Six idle conveyor rollers in each robot, so 360 a year, turn on a fixed axle. Each axle lies in open notches, 14.3 mm wide and shaped for a hexagon standing on its corner, in two 8 mm plates whose outer faces are 704 mm apart; it needs about 3 mm of end play to drop in. Two bearings with a 14 mm hexagon bore slide onto it from the ends. Measured from the roller's middle, their inner faces stand at ±324 mm and their balls' centres at ±330. The axle must keep them from moving further inward, but leave each some tenths of a millimetre, so that no press force stays in the balls. At worst a 500 kg carrier lands on one roller, and braking pushes it lengthwise with 700 N. Loads may drip.

Bore and notches both call for a 14 mm hexagon, which is sold as bright bar to size. Sawing it to 701 mm leaves the 3 mm of end play, and the flats keep it from turning without a key.

Each bearing takes 2.45 kN, 18 mm from the middle of its notch. That bends the axle with 44 N m, about 155 MPa at the hexagon's corner, which cold-drawn 11SMnPb30 bears. This steel also drills cleanly.

To hold the bearings I drill a 3 mm cross hole at 322.1 mm each side of the middle, for a spring pin. The pin's flank then stands 0.4 mm short of the bearing's inner face. A pin costs less than turning shoulders on a hexagon and easily carries the 700 N. The holes run through the flats. When they lie level, they are near the line where bending stress is nil. But the hexagon drops into its notches three ways, and with the holes at 60° to the level the weakened section sees about 205 MPa at its corner, still only about half of the steel's yield strength. Both ends are chamfered to enter the bearings, and the axle is zinc plated.

CAD program (OpenSCAD, mm):

```openscad
// Roller axle, drawn on end: z runs along it from the roller's middle. In the robot it lies level, with any of its corners on top.

$fn = 96;
eps = 0.01;

WALL_X = 352;
TUBE_END = 331;
LEAD_IN = 1;
HOUSING_SPIGOT = 18;
HOUSING_SEAT = 23;
BEARING_W = 12;
BEARING_X = TUBE_END - HOUSING_SPIGOT + HOUSING_SEAT - BEARING_W;  // inner face
END_PLAY = 3;    // of the axle between the outer faces of its notched plates
PIN_PLAY = 0.4;  // of each bearing to its pin
AXLE_AF = 14;
AXLE_L = 2 * WALL_X - END_PLAY;
CROSS_PIN = 3;   // diameter
CROSS_PINS = [for (k = [-1, 1]) k * (BEARING_X - PIN_PLAY - CROSS_PIN / 2)];
SIDES = [-1, 1];  // the axle's two ends

tip = AXLE_AF / 2 - LEAD_IN / 2;
end = AXLE_L / 2;

module axle() {
    difference() {
        cylinder(r = AXLE_AF / 2 / cos(30), h = AXLE_L, center = true, $fn = 6);
        for (k = SIDES)
            rotate_extrude()
                polygon([
                    [tip - eps, k * (end + eps)],
                    [2 * tip, k * (end + eps)],
                    [2 * tip, k * (end - tip)]
                ]);
        for (z = CROSS_PINS)
            translate([0, 0, z])
                rotate([90, 0, 0])
                    cylinder(d = CROSS_PIN, h = 2 * AXLE_AF, center = true);
    }
}

axle();
```
